Each surge cartridge plugs in with two of these contacts, one at its top and one at its bottom; 600,000 are needed a year. Heights are from the cartridge's middle, depths from the contact's centre line along the plug-in direction, widths from the module's middle plane.

- A spring clip waits at heights 24.3 to 30.3. Its jaws stand 0.2 mm apart about the middle plane, and each wants to be spread 0.5 mm. The slot leading there is 1.8 mm wide and ends at 30.1; its floor lies 6.7 beyond the centre line.
- The cartridge's outer face is at 22.4.
- Inside, the contact may use heights 17.4 to 20.4, widths −1 to 7.6 and depths up to 17 to either side. The case can hold it in slits.
- A lead 9 mm wide is welded to it at depths 5 to 14, on the side facing the cartridge's middle.
- Pulling out takes up to 35 N per contact.
- Surge 40 kA, 8/20 µs.

The clip sets the thickness: 0.2 + 2 × 0.5 = 1.2 mm. Brass C260 of that gauge is stiff enough for 35 N and conducts well. It is stamped with one bend and tinned.

The blade is 12 wide and ends at 29.9, so the clip grips nearly its whole height while 0.2 stays free at the slot's end. The tip's corners are rounded by 1 for entry.

Inside the case it turns square, with an inside radius of 1, into a leg at heights 18.9 to 20.1. The leg is 5 across and 28 long, far wider than the blade. In slits along the case wall it resists the tilting pull of the clip, and its overhang gives the 9 mm lead a flat lap for welding, clear of the bend. The current runs along the leg through 5 × 1.2 = 6 mm², the smallest section here. The piece is symmetric, so it serves at top and bottom.

The model, in build123d:

```python
"""Plug blade. Its wide leg sits snugly in slits along the cartridge's wall, and the cover shuts it in."""

from build123d import *

BLADE_T = 1.2
BLADE_R = 1
BLADE_W = 12
BLADE_TIP = 29.9
LEG_W, LEG_X, LEG_Z = 28, (2.1, 7.1), 18.9


def span(u0, u1, v0, v1, r=0, mode=Mode.ADD):
    """A rectangle between two pairs of sizes."""
    with Locations(((u0 + u1) / 2, (v0 + v1) / 2)):
        if r:
            RectangleRounded(abs(u1 - u0), abs(v1 - v0), r, mode=mode)
        else:
            Rectangle(abs(u1 - u0), abs(v1 - v0), mode=mode)


def bent(points, t, r):
    """The section of a strip of thickness t along its middle line, with inside radius r."""
    with BuildLine() as middle:
        FilletPolyline(*points, radius=r + t / 2)
    trace(middle.line, t)


def rear(y):
    """The plane of a sketch in x and z; it extrudes toward -y."""
    return Plane.XZ.offset(-y)


BLADE_PATH = [(LEG_X[1], LEG_Z + BLADE_T / 2), (0, LEG_Z + BLADE_T / 2), (0, BLADE_TIP)]

with BuildPart() as blade:
    with BuildSketch(rear(0)):
        bent(BLADE_PATH, BLADE_T, BLADE_R)
    extrude(amount=BLADE_W / 2, both=True)
    fillet(blade.edges().filter_by(Axis.X).group_by(Axis.Z)[-1], 1)
    with BuildSketch(Plane.XY.offset(LEG_Z)):
        span(*LEG_X, -LEG_W / 2, LEG_W / 2, 0.8)
    extrude(amount=BLADE_T)

result = blade.part
```
